- Top rim of a solvent tank. It joins the tank to the worktop above, vapour tight.
- Positions run from the middle of the opening, which is 800 x 240 mm in tank and worktop alike.
- Below, it is welded to the tank's throat, 804 x 244 outside.
- Above lies a 3 mm sponge seal, squeezed to 2 mm. Spacers 2 mm thick and 20 mm across, welded on the rim round each screw and stud, stop the squeeze there.
- M6 studs come down from the worktop at x = -210, 0 and 210, y = ±142. Washers of 18 mm and nuts go on from below.
- M5 screws for the lid's guides and stops come from above at x = ±420, y = -149.25, -60 and 90, and need threads here.
- Room: 920 x 400 mm. Vapour at 55 °C.
- 20 a year.

This ring has to give threads and stay flat under a seal, so it is a 5 mm plate of stainless 304, laser cut, then drilled and tapped. Five millimetres give an M5 screw six turns of thread without loose nuts.

Outside it is 870 x 320 mm. That leaves 15 mm beyond the screws at the ends and nearly 11 mm beyond the front pair. The 18 mm washers fit between the throat and the edge, with 11 and 9 mm to spare.

The six stud holes are 8.5 mm for M6, so that the studs leave it to the M5 screws to set the ring's place. The inner corners have a radius of 2 mm. The opening is cut to the throat's inside, 800 x 240 mm, so no ledge stands in the basket's way.

The model, in OpenSCAD:

```openscad
// Rim flange.

$fn = 96;

BOTH = [-1, 1];
M5 = [5, 0.8];
STUD_HOLE = 8.5;
TANK_X = 755;
TANK_Y = 240;
MOUTH_L = 800;
MOUTH_W = 240;
LID_W = 360;
LID_FRONT = 355;
LID_TRAVEL = 260;
GUIDE_Y = LID_FRONT + (LID_W - LID_TRAVEL) / 2;
GUIDE_SCREW_X = MOUTH_L / 2 + 20;
GUIDE_SCREW_Y = [-225, -75, 75, 225];
STOP_HEAD = 8.5;
STOP_Y = (LID_W + LID_TRAVEL + STOP_HEAD) / 2;
TANK_T = 2;
RIM_L = 870;
RIM_W = 320;
RIM_T = 5;
RIM_STUD_Y = 142;

function corners(length, width) =
    [for (j = BOTH, i = BOTH) [i * length / 2, j * width / 2]];

module rounded_rectangle(length, width, radius) {
    offset(r = radius)
        square([length - 2 * radius, width - 2 * radius], center = true);
}

module holes(d, places) {
    for (p = places)
        translate(p)
            circle(d = d);
}

GUIDE_SCREW_AT = [for (y = GUIDE_SCREW_Y, side = BOTH) [TANK_X + side * GUIDE_SCREW_X, GUIDE_Y + y]];
STOP_SCREW_AT = [for (p = corners(2 * GUIDE_SCREW_X, 2 * STOP_Y)) [TANK_X + p[0], GUIDE_Y + p[1]]];
RIM_SCREW_AT = [for (p = concat(GUIDE_SCREW_AT, STOP_SCREW_AT)) if (p[1] <= TANK_Y + RIM_W / 2) p];
RIM_STUD_AT = [for (side = BOTH, k = [-1, 0, 1]) [TANK_X + k * GUIDE_SCREW_X / 2, TANK_Y + side * RIM_STUD_Y]];

linear_extrude(height = RIM_T)
    difference() {
        rounded_rectangle(RIM_L, RIM_W, 5);
        rounded_rectangle(MOUTH_L, MOUTH_W, TANK_T);
        translate([-TANK_X, -TANK_Y]) {
            holes(M5[0], RIM_SCREW_AT);
            holes(STUD_HOLE, RIM_STUD_AT);
        }
    }
```
